Design the body that guides both jaws of a small air gripper; 1,000 a year. Datum: underside, cylinder axis; X along the stroke.

- Jaws: T-slides, neck 9.1, foot 14 × 2.4, soles at Z 7.45, backs at Z 12, reaching X ±19.2. Each takes 75 N at Z 17.5.
- Levers: 2.9 thick, 2 mm pins at X ±7, Z 5.3; hub radius 1.9; arms 4.65 up, 5.58 inward, swinging ±26.5°. They enter from below.
- Rod: 4.96, brought in 4.1 sideways.
- Below: spigot 9.95 × 1.4; M2 screws at (7.1, -6.9), (-7.1, 6.9), entering 3.1; 2 mm dowel at (-7.1, -6.9), entering 2.5.
- Bracket, both broad faces: M3 at X ±11, Z 3.3, 5 mm sleeves 2.5 deep.
- Flush covers: top 0.8, M1.6 at X 0, Y ±6.2; ends 1.2 (+X) and 4 (-X), M2 at Y ±5.5, Z 5.1.
- 4 mm switches at Y ±2.75, Z 9, stopping at X -17.7, where a recess 1.8 deep in the jaw's outer end passes over them; M2 clamp-screw tip at Z 2.9.

Thickness: 20 at most.

Everything is located from this block, so I mill it from one piece of 7075, ream the pin holes and hard anodise it for the sliding jaws. It is 46 × 18 × 13 mm.

The T-slot is 9.2 mm wide at the neck and 14.4 × 2.5 mm at the foot, which leaves 0.1 mm of play at the neck and in height before coating. Its lips are 2.3 mm thick and take the jaws' tipping load.

The levers run in a 3 mm slot that widens to 4.3 mm round the hubs. Above Z 5.4 these rooms reach 0.8 mm further out for the leaning arms. Lower down they stay short, because the M3 threads are close beside them. A cross slot, 5.4 mm wide, lets the rod in sideways.

The pin holes are 2.03 mm, so the pins slip in. These holes and the dowel's must be plugged for the anodising: a 0.025 mm coat grows about 0.0125 mm on each wall and would leave 2.005 mm, while an m6 pin measures up to 2.008 mm. Walls of 0.8 mm frame the recesses for cover and end pieces. The -X end is longer, at 25.3 mm against 20.7 mm, to hold the switches. Their 4.4 mm holes end 3.5 mm deep and stop them short of the open jaw.

The part in CadQuery (millimetres):

```python
"""Guide head. Origin: on the underside, on the cylinder's axis."""

import cadquery as cq
from math import radians, tan

thickness = 18
edge = 0.3              # chamfer of outside edges and of large hole mouths
small_edge = 0.2
gap = 0.1               # beside a milled or turned piece
drill_angle = 140
M1_6 = (1.6, 0.35)
M2 = (2, 0.4)
M3 = (3, 0.5)
block_h = 14.5          # the cylinder's height; sizes named ..._z count from its bottom face, this far below the origin
tie_x, tie_y = 7.1, 6.9             # two screws on a diagonal hold the cylinder to the head
dowel_l = 6
dowel_in = 3.5
pilot_d = 1.8
ream_run = 0.6
head_h = 13
top_z = block_h + head_h
head_left, head_right = -25.3, 20.7
side_wall = 0.8
recess_w = thickness - 2 * side_wall
mount_pitch, mount_z = 22, 17.8
sleeve_d, sleeve_depth = 5, 2.5     # seats for 5 mm centring sleeves on both broad faces
pivot_x, pivot_z = 7, 19.8
slip_d = 2.03                       # reamed holes that the dowel and the pivot pins slip into
guide_z, guide_w = 21.9, 9.2        # T-slot
tee_w, tee_h = 14.4, 2.5
lever_slot_w = 3                    # room for the levers
hub_room_from, hub_room_to, hub_room_w = 5, 9.15, 4.3
swing_room, swing_room_z = 0.8, 19.9        # above this height the hub rooms reach further out, for the leaning arms
corner_r = 1.05                     # inside corners left by a 2 mm cutter
rod_hole_d = 5.4
rod_aside, rod_room_z = 4.1, 20.9   # room beside the levers, to grip them and to bring the rod in sideways
spigot_d = 10
spigot_h = 1.4
tie_thread = 3.7
end_screw_y, end_screw_z = 5.5, 19.6
end_thread, end_drill = 4.7, 5.4
cover_t, plate_t = 0.8, 1.2
cover_screw_y = 6.2
core_right = head_right - plate_t
holder_t = 4
core_left = head_left + gap + holder_t
sensor_y = 2.75
sensor_z = 23.5
sensor_room_d, sensor_room = 4.4, 3.5               # in the head; its floor stops a sensor 0.3 short of the open jaw
clamp_z = 17.4
clamp_hole_d = 2.7
clamp_tip_room = 1                                  # in the head
cover_z = top_z - cover_t
ties = [(tie_x, -tie_y), (-tie_x, tie_y)]
dowel_at = (-tie_x, -tie_y)
dowel_slip = dowel_l - dowel_in + small_edge
sensors = [(y, sensor_z - block_h) for y in (-sensor_y, sensor_y)]


def core_d(thread):
    return thread[0] - thread[1]


def point_h(d):
    return d / 2 / tan(radians(drill_angle / 2))


def stepped_hole(*steps, mouth=0.0, pointed=False):
    """The room of a hole that runs down from z = 0: (diameter, depth) steps, a chamfered mouth, a drill point."""
    rim = steps[0][0] / 2
    points, level = [(0, 0), (rim + mouth, 0)], mouth
    for d, depth in steps:
        points += [(d / 2, -level), (d / 2, -depth)]
        level = depth
    points.append((0, -level - (point_h(steps[-1][0]) if pointed else 0)))
    profile = cq.Workplane("XZ").polyline(list(dict.fromkeys(points))).close()
    return profile.revolve(360, (0, 0), (0, 1))


def bore(body, hole, plane, *places):
    """Cuts that hole into the body, at each place of a face that looks along the named plane's normal."""
    for place in places:
        body = body.cut(hole.val().moved(cq.Plane.named(plane, place).location))
    return body


def hub_room_outline(side, wider=0.0):
    return (
        cq.Sketch()
        .push([(side * (hub_room_from + hub_room_to) / 2, 0)])
        .rect(hub_room_to - hub_room_from + 2 * wider, hub_room_w + 2 * wider)
        .reset()
        .vertices()
        .fillet(corner_r + wider)
    )


length, middle = head_right - head_left, (head_right + head_left) / 2
head = (
    cq.Workplane(origin=(middle, 0, 0))
    .rect(length, thickness)
    .extrude(head_h)
    .edges("#Y")
    .chamfer(edge)
)

# recesses for the cover and the two end pieces
head = head.cut(cq.Workplane(origin=(middle, 0, head_h)).rect(length, recess_w).extrude(-cover_t))
for outer, inner in ((head_left, core_left), (head_right, core_right)):
    head = head.cut(
        cq.Workplane(origin=((outer + inner) / 2, 0, 0)).rect(abs(outer - inner), recess_w).extrude(head_h)
    )

# T-slot
slot_floor = cq.Workplane(origin=(middle, 0, guide_z - block_h))
head = head.cut(slot_floor.rect(length, guide_w).extrude(head_h))
head = head.cut(
    cq.Workplane(origin=(middle, 0, guide_z - block_h)).rect(length, tee_w).extrude(tee_h)
)

# room for levers and rod, and the seat of the plug's spigot
head = head.cut(cq.Workplane().rect(2 * pivot_x, lever_slot_w).extrude(guide_z - block_h))
for side in (-1, 1):
    outline = hub_room_outline(side)
    hub_room = cq.Workplane().placeSketch(outline).extrude(guide_z - block_h)
    hub_mouth = (
        cq.Workplane()
        .placeSketch(hub_room_outline(side, edge), outline.moved(cq.Location((0, 0, edge))))
        .loft(ruled=True)
    )
    arm_room = (
        cq.Workplane(origin=(side * swing_room, 0, swing_room_z - block_h))
        .placeSketch(outline)
        .extrude(guide_z - swing_room_z)
    )
    head = head.cut(hub_room).cut(hub_mouth).cut(arm_room)
head = head.cut(
    cq.Workplane().slot2D(2 * rod_aside + rod_hole_d, rod_hole_d, 90).extrude(rod_room_z - block_h)
)
spigot_seat = stepped_hole((spigot_d, spigot_h + gap), (rod_hole_d, guide_z - block_h), mouth=edge)
head = bore(head, spigot_seat, "YX", (0, 0, 0))

# cylinder screws and dowel
tie_hole = stepped_hole((M2[0], tie_thread), (core_d(M2), pivot_z - block_h), mouth=small_edge, pointed=True)
head = bore(head, tie_hole, "YX", *[(x, y, 0) for x, y in ties])
dowel_hole = stepped_hole((slip_d, dowel_slip), (pilot_d, dowel_slip + ream_run), mouth=edge, pointed=True)
head = bore(head, dowel_hole, "YX", (*dowel_at, 0))

# pivot holes and mounting holes, alike on both broad faces
pivot_hole = stepped_hole((slip_d, thickness / 2), mouth=edge)
sleeve_seat = stepped_hole((sleeve_d, sleeve_depth), mouth=edge)
mount_thread = stepped_hole((M3[0], thickness / 2), mouth=edge)
for side, plane in ((-1, "XZ"), (1, "ZX")):
    y = side * thickness / 2
    head = bore(head, pivot_hole, plane, *[(x, y, pivot_z - block_h) for x in (-pivot_x, pivot_x)])
    for x in (-mount_pitch / 2, mount_pitch / 2):
        head = bore(head, sleeve_seat, plane, (x, y, mount_z - block_h))
        head = bore(head, mount_thread, plane, (x, y - side * sleeve_depth, mount_z - block_h))

# threads for the cover and the end pieces
lip_hole = stepped_hole((M1_6[0], cover_z - guide_z - tee_h), mouth=edge)
head = bore(head, lip_hole, "XY", *[(0, y, cover_z - block_h) for y in (-cover_screw_y, cover_screw_y)])
end_hole = stepped_hole((M2[0], end_thread), (core_d(M2), end_drill), mouth=small_edge, pointed=True)
for plane, x in (("ZY", core_left), ("YZ", core_right)):
    head = bore(head, end_hole, plane, *[(x, y, end_screw_z - block_h) for y in (-end_screw_y, end_screw_y)])

# room for the sensors and for the clamp screw's tip
head = bore(head, stepped_hole((sensor_room_d, sensor_room)), "ZY", *[(core_left, y, z) for y, z in sensors])
clamp_hole = stepped_hole((clamp_hole_d, clamp_tip_room), pointed=True)
head = bore(head, clamp_hole, "ZY", (core_left, 0, clamp_z - block_h))

result = head
```
